A welding torch's bent neck plugs into a sprung crash sensor and is changed by hand. This part is the neck's rear end. The sensor's flat seat is the datum. Behind it lies a bore of 18 mm diameter and 16.5 mm depth, and a 3 mm pin, 8 mm long, must stand 11.5 mm off the axis, half of it in a slot in the seat, to clock the neck. Ahead of it a union nut, with 28.5 mm of room inside and a 16.5 mm hole in its end, pushes on a shoulder 8 mm from the seat. The part holds the neck's jacket, a 12 mm stainless tube with a 0.5 mm wall that starts 14 mm ahead of the seat. From the rear it takes an insulating bush, 14 mm in diameter and 14 mm long under a collar of 17 mm by 1 mm, round the live inner tubes, which are 10 mm across. The sensor gives way at 5 N·m. Volume: 150 a year.

All but the pin's hole is round about one axis, so the part is turned from bar in one piece. Stainless 304 matches the jacket, to which it is silver-soldered.

An 18 mm pilot, 12 mm long, centres the neck in the sensor. In a plain corner with the flange a turning tool would leave a radius, which would ride on the unchamfered edge of the sensor's bore: one of 0.4 mm would hold the flange about 0.3 mm off its seat. So the pilot's root has an undercut, 0.2 mm deep and 1 mm wide. The tool that cuts it may have a corner radius of 0.2 mm at most, so that this radius too ends inside the bore's edge. The undercut leaves 1.8 mm of wall round the bush. A 28 mm flange, 8 mm thick, lies between seat and nut. Its underside has a reamed 3 mm hole, 5 mm deep, for the clocking pin. This hole alone keeps the pin when the neck is out. Reamed to H7 it could leave an m6 pin 0.008 mm loose, so it is reamed to N7, which grips the pin by at least 0.006 mm. Ahead of it a 16 mm shank passes the nut's hole.

The shank's socket is 12.1 mm wide, which leaves the solder its gap, and holds 17 mm of the jacket. At 5 N·m the shank sees about 18 MPa. Behind the socket the bore narrows to 11 mm, a stop for the jacket. The rear bore is 13.92 mm, so the bush is a press fit, and 1 mm deeper than the bush, so that the bush's collar seats first.

The part in FreeCAD (millimetres):

```python
"""Neck foot. z runs forward along its axis; the sensor's seat lies at z = 254."""

import FreeCAD as App
import Part
from FreeCAD import Vector

PILOT_PLAY = 0.04  # half of it comes off the pilot's diameter
PLASTIC_FIT = 0.08
PIN_FIT = 0.01  # the pin's hole is N7, and drawn this much smaller than the pin
UNDERCUT = (0.2, 1)  # at the pilot's root: depth and width; its corner radius is 0.2 at most
NECK_SEAT, FOOT_PILOT, FOOT_FLANGE, FOOT_END = 254, (18, 12), (28, 8), 285  # the neck stands on the sensor's nose; diameters and lengths
TORCH_PIN, PIN_PLACE = (3, 8), Vector(0, 11.5, NECK_SEAT)  # the pin's diameter and length; its place
NECK_D = 12
NECK_START = 268
SOLDER_GAP = 0.1
NECK_BUSH, NECK_COLLAR = (10, 14, 15), (20, 1, 17)  # the insulating bush: bore, diameter, and length with its collar; the collar's diameter at the neck's other end, its thickness, and its diameter here
NECK_SLEEVE_D = 16


def turned(profile):
    """A profile of (radius, z) corners revolved about z."""
    points = [Vector(r, 0, z) for r, z in profile]
    face = Part.Face(Part.makePolygon(points + points[:1]))
    return face.revolve(Vector(0, 0, 0), Vector(0, 0, 1), 360)


def reamed_hole(place, d, depth):
    """A blind hole for a pin, going up from place, with the end of its drilled hole."""
    drill_d = d - 0.2
    tip = depth + 0.6 + 0.3 * d
    return turned([(0, 0), (d / 2, 0), (d / 2, depth), (drill_d / 2, depth),
                   (drill_d / 2, tip - 0.3 * drill_d), (0, tip)]).translated(place)


FOOT_START = NECK_SEAT - FOOT_PILOT[1]
FOOT_SHOULDER = NECK_SEAT + FOOT_FLANGE[1]
BUSH_SEAT, BUSH_DEPTH, NECK_SOCKET = NECK_BUSH[1] - PLASTIC_FIT, NECK_BUSH[2] - NECK_COLLAR[1], NECK_D + SOLDER_GAP
NECK_FOOT = [(BUSH_SEAT / 2, FOOT_START), (FOOT_PILOT[0] / 2 - 0.5, FOOT_START), ((FOOT_PILOT[0] - PILOT_PLAY / 2) / 2, FOOT_START + 0.5), ((FOOT_PILOT[0] - PILOT_PLAY / 2) / 2, NECK_SEAT - UNDERCUT[1]),
             ((FOOT_PILOT[0] - PILOT_PLAY / 2) / 2 - UNDERCUT[0], NECK_SEAT - UNDERCUT[1]), ((FOOT_PILOT[0] - PILOT_PLAY / 2) / 2 - UNDERCUT[0], NECK_SEAT), (FOOT_FLANGE[0] / 2, NECK_SEAT),
             (FOOT_FLANGE[0] / 2, FOOT_SHOULDER), (NECK_SLEEVE_D / 2, FOOT_SHOULDER), (NECK_SLEEVE_D / 2, FOOT_END - 1), (NECK_SLEEVE_D / 2 - 1, FOOT_END), (NECK_SOCKET / 2, FOOT_END), (NECK_SOCKET / 2, NECK_START),
             (5.5, NECK_START), (5.5, FOOT_START + BUSH_DEPTH + 1), (BUSH_SEAT / 2, FOOT_START + BUSH_DEPTH + 1)]
PIN_DEPTH = TORCH_PIN[1] / 2 + 1

foot = turned(NECK_FOOT)
foot = foot.cut(reamed_hole(PIN_PLACE, TORCH_PIN[0] - PIN_FIT, PIN_DEPTH))

result = foot
Part.show(result)
```
